Design the top plate of a robot's base, which carries the turning head and everything under it from -30 to 85 °C. From the turning axis and the dashboard (Y to the back), it holds a steel bearing sleeve 20.4 mm across from 22.2 to 34.9 mm up; surrounds a turntable 39.2 mm across, 35.4 to 37.2 mm up, and a trim ring 42.8 mm across with three evenly spaced tabs (radius 20.2 to 21.3 mm, 3 mm wide, down to 32.5 mm, one at the back); and stops the turntable's lug (radius 13.5 to 18 mm, 14° wide, down to 33.8 mm, centred at the back) at 95° each way under 1.5 N m. A gear rim of 25 mm bore turns round the sleeve, up to 31.3 mm; a motor plate meets it 24 mm up, with screws 10.5 mm and locating holes 15 mm either side of (0, -20.5); a circuit board 14 mm up has holes at (±19.5, -6) and (11, 24.5); the housing's four screws sit 28 mm up at (±24.8, ±14.3); and a tyre's edge surrounds it at 65.9 mm. We need 20,000 a year.

All the heights hang from one piece, so the deck is a single PC-ABS moulding, formed round the knurled sleeve. A groove in the sleeve locks it against being pulled out.

The boss round the sleeve is only 1.4 to 1.7 mm thick, which leaves at least 0.4 mm to the gear rim; a 0.8 mm radius eases its root. The turntable runs in a well with 0.5 mm below it. In the well's floor a trough lets the lug travel, and its ends are the stops: 1.5 N m at 15.75 mm is 95 N on 1.1 x 4.5 mm of the floor's edge, or 19 MPa.

Drafted 4 mm bosses reach down to board, motor plate and housing, each with a pilot for a 2 mm thread-forming screw. Two 1.5 mm pins beside the motor's screws set the gears' centre distance. Three slots take the trim ring's tabs. The skirt ends at 31.2 mm, under the tyre's edge, where the gate is out of sight. A raised U, 0.7 mm high, stands on top at the back.

The part in build123d (millimetres):

```python
"""Deck."""

import functools
import math
from build123d import *

DRAFT = 0.6  # degrees, on bosses, ribs and hidden walls
WALL = 1.6
BOSS_D = 4.0
PILOT_D = 1.6
PILOT_DEEP = 5.6
LEAD_IN, CORNER = 0.3, 0.5  # chamfers that guide a piece in; the radius of moulded inside corners
DECK_Z = 37.2
TABLE_T = 1.8
YAW_STOP = 95
LUG_ANGLE = 14
LUG_IN = 13.5
LUG_OUT = 18
TROUGH_WALL = 1.2
TROUGH_UNDER = 31.8
BEARING_W = 4
UPPER_BEARING_Z = 29.8
LOWER_BEARING_Z = 22
SLEEVE_D, SLEEVE_GROOVE_W, SLEEVE_GROOVE_DEEP = 20.4, 2, 0.5  # steel, so the seats keep their fit from -30 to 85 C
WAVE_H = 0.5
MODULE = 0.6
WHEEL_TEETH = 51
PINION_TEETH = 17
CENTRES = MODULE * (WHEEL_TEETH + PINION_TEETH) / 2 + 0.1  # opened for the scatter of the mouldings: the mesh bears -0.26 to +0.3, and all plays and run-outs add up to 0.2
MOTOR_Z = 23
PLATE_T = 1
PLATE_SCREW_X = 10.5
PLATE_PIN_X = 15
PLATE_PIN_D = 1.5
DECK_R, DECK_T, DECK_EDGE, DECK_SKIRT_Z = 32.85, 1.8, 0.6, 31.2  # the skirt ends below the tyre's bead, where its gate's stub has 0.9 of room
RING_R = 21.4
RING_W = 1.3
RING_PLAY = 0.1
RING_TAB_W = 3
TABLE_GAP = 0.5
BOSS_R = 11.6
BOSS_ROOT = WALL / 2
HAUNCH_R = 15.5
GUARD_X, GUARD_FRONT, GUARD_BACK, GUARD_W, GUARD_H = 12.4, 21.4, 28, 1.2, 0.7  # a raised U behind the head
BASE_BOARD_Z = 12.4
BASE_BOARD_T = 1.6
BASE_BOARD_HOLES = [(19.5, -6), (-19.5, -6), (11, 24.5)]
CUP_SCREW_R = 28.6
CUP_SCREW_ANGLES = (30, 150, 210, 330)
CUP_BOSS_Z = 28
SLOPE = math.tan(math.radians(DRAFT))
DECK_UNDER, TABLE_UNDER = DECK_Z - DECK_T, DECK_Z - TABLE_T
WELL_Z = TABLE_UNDER - TABLE_GAP
WELL_UNDER = WELL_Z - WALL
SPRING_SEAT_Z = LOWER_BEARING_Z + BEARING_W + WAVE_H
SLEEVE_Z = LOWER_BEARING_Z + 0.2
SLEEVE_L = WELL_Z - SLEEVE_Z
BASE_BOARD_TOP = BASE_BOARD_Z + BASE_BOARD_T


def polar(r, angle):
    return r * math.cos(math.radians(angle)), r * math.sin(math.radians(angle))


CUP_SCREWS = [polar(CUP_SCREW_R, a) for a in CUP_SCREW_ANGLES]
PLATE_SCREWS = [(side * PLATE_SCREW_X, -CENTRES) for side in (1, -1)]


def outline(points, plane=Plane.XZ):
    """A closed sketch of straight lines; on XZ, the half section of a turned shape. A point's third number rounds that corner."""
    with BuildSketch(plane) as sketch:
        with BuildLine():
            Polyline(*(point[:2] for point in points), close=True)
        make_face()
        for x, y, r in (point for point in points if len(point) == 3):
            fillet(sketch.vertices().sort_by_distance((x, y, 0))[0], r)
    return sketch.sketch


def pin(at, d, tip, root, slope=SLOPE):
    """A drafted boss, or the core pin of a hole: d across at the height tip, growing toward root."""
    length = abs(root - tip)
    plane = Plane((*at, tip), x_dir=(1, 0, 0), z_dir=(0, 0, root - tip))
    return Solid.make_cone(d / 2, d / 2 + length * slope, length, plane) if slope else Solid.make_cylinder(d / 2, length, plane)


def boss(at, d, tip, root):
    """A drafted boss on a flat wall, rounded at its root."""
    length = abs(root - tip)
    foot = d / 2 + length * SLOPE
    section = outline([(0, 0), (d / 2, 0), (foot, length, CORNER), (foot + CORNER + 0.1, length), (foot + CORNER + 0.1, length + 0.3), (0, length + 0.3)])
    return Plane((*at, tip), x_dir=(1, 0, 0), z_dir=(0, 0, root - tip)) * Solid.revolve(section.face(), 360, Axis.Z)


def pilot(at, mouth, way, d=PILOT_D, deep=PILOT_DEEP):
    """The hole for a thread-forming screw, with its lead-in."""
    section = outline([(0, -1), (d / 2 + LEAD_IN, -1), (d / 2 + LEAD_IN, 0), (d / 2, LEAD_IN), (d / 2 - deep * SLOPE, deep), (0, deep)])
    return Plane((*at, mouth), x_dir=(1, 0, 0), z_dir=(0, 0, way)) * Solid.revolve(section.face(), 360, Axis.Z)


def rib(x0, x1, thick, tip, root, angle=0):
    """A drafted rib that runs out from x0 to x1, turned about Z."""
    grow = abs(root - tip) * SLOPE
    ends = [Pos((x0 + x1) / 2, 0, z) * Wire.make_rect(x1 - x0 + 2 * g, thick + 2 * g) for z, g in ((tip, 0), (root, grow))]
    return Rot(0, 0, angle) * Solid.make_loft(ends, ruled=True)


def sector(inner, outer, low, high, half_angle):
    """A part of a ring, centred on +Y."""
    return Rot(0, 0, 90 - half_angle) * Solid.revolve(outline([(inner, low), (outer, low), (outer, high), (inner, high)]).face(), 2 * half_angle, Axis.Z)


def sleeve_outside():
    """The sleeve's half section outside, from its lower end: a groove locks it in the deck."""
    r, groove, middle = SLEEVE_D / 2, SLEEVE_D / 2 - SLEEVE_GROOVE_DEEP, (SPRING_SEAT_Z + UPPER_BEARING_Z) / 2 - SLEEVE_Z
    low, high = middle - SLEEVE_GROOVE_W / 2, middle + SLEEVE_GROOVE_W / 2
    return [(r, 0), (r, low), (groove, low), (groove, high), (r, high), (r, SLEEVE_L)]


def ring_tabs(play=0.0):
    """Three tabs under the bright ring, or with play their slots in the deck."""
    with BuildSketch() as tabs:
        with PolarLocations(RING_R, 3, start_angle=90):
            Rectangle(6, RING_TAB_W + 2 * play)
        Circle(RING_R - 0.1 + play, mode=Mode.INTERSECT)
        Circle(RING_R - RING_W + 0.1 - play, mode=Mode.SUBTRACT)
    return tabs.sketch


def trough(wall=0.0):
    """The way of the turntable's lug in the deck; its ends are the stops. With a wall, the pan round it."""
    half_angle = YAW_STOP + LUG_ANGLE / 2 + math.degrees(wall / LUG_IN)
    low = WELL_UNDER - (WELL_UNDER - TROUGH_UNDER) * wall / TROUGH_WALL
    return sector(LUG_IN - TABLE_GAP - wall, LUG_OUT + TABLE_GAP + wall, low, WELL_Z, half_angle)


@functools.cache
def make_deck():
    well_r, root_r, plate_top = RING_R + RING_PLAY, BOSS_R + 0.3, MOTOR_Z + PLATE_T
    with BuildPart() as deck:
        revolve(outline([*((r, SLEEVE_Z + z) for r, z in sleeve_outside()), (well_r, WELL_Z), (well_r, DECK_Z), (DECK_R - DECK_EDGE, DECK_Z), (DECK_R - 0.1, DECK_Z - DECK_EDGE), (DECK_R, DECK_SKIRT_Z),
                         (DECK_R - 1.3, DECK_SKIRT_Z), (DECK_R - 1.35, DECK_UNDER, CORNER - 0.2), (well_r + 1.4, DECK_UNDER, CORNER), (well_r + 1.3, WELL_UNDER), (HAUNCH_R, WELL_UNDER),
                         (root_r + BOSS_ROOT + 0.1, TROUGH_UNDER), (root_r, TROUGH_UNDER, BOSS_ROOT), (BOSS_R, SLEEVE_Z)]), Axis.Z)
        add(trough(TROUGH_WALL))
        with BuildSketch(Plane.XY.offset(DECK_Z)):
            with Locations((0, GUARD_FRONT)):
                Rectangle(2 * GUARD_X, GUARD_BACK - GUARD_FRONT, align=(Align.CENTER, Align.MIN))
                Rectangle(2 * (GUARD_X - GUARD_W), GUARD_BACK - GUARD_FRONT - GUARD_W, align=(Align.CENTER, Align.MIN), mode=Mode.SUBTRACT)
        extrude(amount=GUARD_H)
        add([boss(at, BOSS_D, CUP_BOSS_Z, DECK_UNDER) for at in CUP_SCREWS])
        add([boss(at, BOSS_D, BASE_BOARD_TOP, DECK_UNDER) if math.hypot(*at) > well_r + 3 else pin(at, BOSS_D, BASE_BOARD_TOP, WELL_UNDER + 0.5) for at in BASE_BOARD_HOLES])
        for side, at in zip((1, -1), PLATE_SCREWS):  # seats for the motor bracket, each with a locating pin
            add(pin(at, BOSS_D, plate_top, DECK_UNDER + 0.5))
            add(Pos(0, -CENTRES) * rib(PLATE_SCREW_X + 1, PLATE_PIN_X + 1, PLATE_PIN_D + 0.1, plate_top, DECK_UNDER + 0.5, 90 - 90 * side))
            add(pin((side * PLATE_PIN_X, -CENTRES), PLATE_PIN_D, MOTOR_Z - 0.5, plate_top, slope=0))
        revolve(outline([(BOSS_R + 1, WELL_Z), (well_r, WELL_Z), (well_r, DECK_Z), (BOSS_R + 1, DECK_Z)]), Axis.Z, mode=Mode.SUBTRACT)
        add(trough(), mode=Mode.SUBTRACT)
        add([pilot(at, CUP_BOSS_Z, 1, deep=DECK_UNDER - CUP_BOSS_Z) for at in CUP_SCREWS], mode=Mode.SUBTRACT)
        add([pilot(at, BASE_BOARD_TOP, 1) for at in BASE_BOARD_HOLES], mode=Mode.SUBTRACT)
        add([pilot(at, plate_top, 1, deep=WELL_UNDER - plate_top) for at in PLATE_SCREWS], mode=Mode.SUBTRACT)
        extrude(Plane.XY.offset(WELL_Z) * ring_tabs(RING_PLAY), amount=-WALL, mode=Mode.SUBTRACT)
    return deck.part


result = make_deck()
```
